In an actuator a motor drives a screw through a flexible coupling: two identical hubs face each other with a rubber cross between them. Design the hub; 3,000 are needed a year.

- Shafts: both 4.98 mm, entering the hub 7 mm from its back, each with a flat 2 mm from the axis.
- Rubber cross: 19.6 mm over four legs, each 4.4 mm wide; core 9 mm; 7.4 mm long.
- The hubs' back faces are 22 mm apart, and must not touch each other as parts vary.
- Torque: 0.31 N m, both ways, with no play; 0.95 N m for a moment when the actuator hits an end stop. Up to 2,000 rpm.
- Room: a 22 mm bore.
- Once assembled, the screw's hub can be reached only by a thin key from the side, 3.5 mm from its back.

Torque is small and speed modest, so 6061-T6 does, and it keeps the inertia low. I turn and ream the blank, then mill the jaws.

The outside is 20 mm, which leaves 1 mm all round in the bore. The back part is 7 long, as deep as the shaft enters. Two jaws stand 7 further. With the backs 22 apart, each jaw tip stays 1 mm from the other hub, and the cross has 8 mm for its 7.4.

Jaws of both hubs interleave with 4 mm gaps. The legs are 4.4, so they sit squeezed and the drive has no play when it reverses. At an end stop each jaw pushes with 0.95 / (2 × 0.0075) = 63 N. A 10 mm recess between the jaws clears the core.

One M3 set screw, 3.5 mm from the back, bears on the shaft's flat, where the key can reach it.

The model, in build123d:

```python
"""Hub."""

from build123d import *

EDGE = 0.3
LEAD_IN = 0.5
HUB_D, HUB_L, JAW_L = 20, 7, 7
HUB_BORE, HUB_RECESS_D = 5, 10
HUB_SCREW = (3, 6)
JAW_GAP = 4
UP = (Align.CENTER, Align.CENTER, Align.MIN)


def ring(bore, outside, start, length):
    """A plain ring about z."""
    with BuildPart() as part:
        with BuildSketch(Plane.XY.offset(start)):
            Circle(outside / 2)
            Circle(bore / 2, mode=Mode.SUBTRACT)
        extrude(amount=length)
    return part.part


def rim(part, d, z):
    """The round edges of diameter d at height z."""
    return [e for e in part.edges().filter_by(GeomType.CIRCLE) if abs(e.radius - d / 2) < 1e-4 and abs(e.arc_center.Z - z) < 1e-4]


def facing(x=0, y=0, z=0, way=(0, 0, 1)):
    """A place on a face whose outward normal is way."""
    return Location(Plane((x, y, z), z_dir=way))


with BuildPart() as hub:
    add(ring(HUB_BORE, HUB_D, 0, HUB_L))
    chamfer(rim(hub, HUB_BORE, 0), LEAD_IN)
    chamfer(rim(hub, HUB_D, 0), EDGE)
    with BuildSketch(Plane.XY.offset(HUB_L)):  # two jaws
        with PolarLocations(0, 2):
            with Locations((JAW_GAP / 2, JAW_GAP / 2)):
                Rectangle(HUB_D, HUB_D, align=Align.MIN)
        Circle(HUB_D / 2, mode=Mode.INTERSECT)
        Circle(HUB_RECESS_D / 2, mode=Mode.SUBTRACT)
    extrude(amount=JAW_L)
    with Locations(facing(z=HUB_L / 2, way=(-1, 0, 0))):
        Cylinder(HUB_SCREW[0] / 2, HUB_D, align=UP, mode=Mode.SUBTRACT)

result = hub.part
```
